The hand-feed shaft of a magnetic drill turns in two bushes and must not slide out when the user pulls on its hub. This part holds it at the end away from the hub.
- The shaft's end is flat, 16 mm across, with an M6 thread 16 mm deep on its axis.
- It stands 0.2 mm proud of a flanged bush lined with PTFE. The flange is 24 mm across, with a 16 mm bore.
- The part turns with the shaft and may rub on that flange.
- Axial pull: up to 150 N.
- Chips and cutting fluid fall on it.
- Quantity: 3,000 a year.

A flat steel disc does this. It clamps against the shaft's end with an M6 screw through its 6.6 mm hole, and the shaft's 0.2 mm of projection keeps it from pinching the bush.

At 34 mm across it covers the whole 24 mm flange and 5 mm beyond. A 150 N pull spreads over the ring between 16 and 24 mm, about 250 mm², or 0.6 MPa on the lining.

It is laser cut from 2 mm sheet, which needs no tool. Tumbling takes off the burrs that would score the bush, and zinc plating protects it from cutting fluid. Both faces are alike, so it cannot be fitted the wrong way round.

The model, in CadQuery:

```python
"""End plate."""

import cadquery as cq

END_PLATE_D, PLATE_T = 34, 2

inside = 6.6
outside = END_PLATE_D
height = PLATE_T

result = cq.Workplane("XY").circle(outside / 2).circle(inside / 2).extrude(height)
```
